Eight spring contacts of one RJ45 port have to be placed on a circuit board together, and held in line while their tails are soldered from the other side.

- Each contact has a flat upright stem, 1.1 wide across x and 0.5 thick, with barbs that make it 1.3 wide at 0.8 above the board. The stem ends 1.6 above the board.
- Stem centres, in mm from the middle of the pattern (x, y): front rank 3.57, 0.51 and -2.55 at y -1.15; middle rank 1.53 and -1.53 at y 0; rear rank 2.55, -0.51 and -3.57 at y 1.15.
- The part stands on the board, inside a housing cavity 11.8 wide.
- It insulates the contacts, which see 1,000 V in test.
- Each contact is pushed by plugs with up to 1.6 N.
- UL 94 V-0, dry indoor air.
- 48 per panel at 20,000 panels: 960,000 a year.

The contacts' pattern fixes the slots; what is left to choose is the block around them. I make it 10.2 x 4.8, which leaves about 1 mm of wall outside the outermost slots and 0.8 mm to the cavity on each side.

It is 1.4 thick. That takes in the whole barb, which ends at 0.8, and lets the stems show 0.2 above.

The slots are 1.1 x 0.5, so the stems fit closely and the barbs bite 0.1 into the plastic on each side. Neighbouring ranks keep 0.65 mm of plastic between them.

Glass-filled PBT, V-0 grade, insulates and is stiff enough to hold the barbs. All slots run straight through along the mould's pull, so a simple two-part mould with many cavities makes the 960,000 a year without slides.

The part in CadQuery (millimetres):

```python
"""Contact carrier. Stands on the board, and holds a port's eight contacts by their stems.
y counts from the jack housing's face, so the middle of the stems' pattern lies at y 17.65; z = 0 is the board's top."""

import cadquery as cq

TOP, BOTTOM = 1, -1
WALL = 0.9
PIN_PITCH = 1.02
PIN_T = 0.5
PIN_X = [(3.5 - i) * PIN_PITCH for i in range(8)]  # pins 1 to 8
NEAR, MIDDLE, FAR = 0, 1, 2
PIN_RANK = {TOP: [(FAR, NEAR, MIDDLE)[i % 3] for i in range(8)], BOTTOM: [(NEAR, FAR, MIDDLE)[i % 3] for i in range(8)]}
RISER_Y = (16.5, 17.65, 18.8)
STEM_W = 1.1
CARRIER = (10.2, 4.8, 1.4)


def crossing(side, rank):
    """How far a contact steps aside on its way to the riser."""
    return side * (MIDDLE - rank) * PIN_PITCH


PIN_AT = [(x + crossing(TOP, rank), RISER_Y[rank]) for x, rank in zip(PIN_X, PIN_RANK[TOP])]  # for the panel's upper row of ports; the lower row's board lies upside down, and has the same pattern

stems = cq.Workplane("XY").pushPoints(PIN_AT).rect(STEM_W, PIN_T).extrude(CARRIER[2])

carrier = (
    cq.Workplane("XY")
    .center(0, RISER_Y[MIDDLE])
    .rect(*CARRIER[:2])
    .extrude(CARRIER[2])
    .edges("|Z")
    .fillet(WALL / 2)
    .cut(stems)
)

result = carrier
```
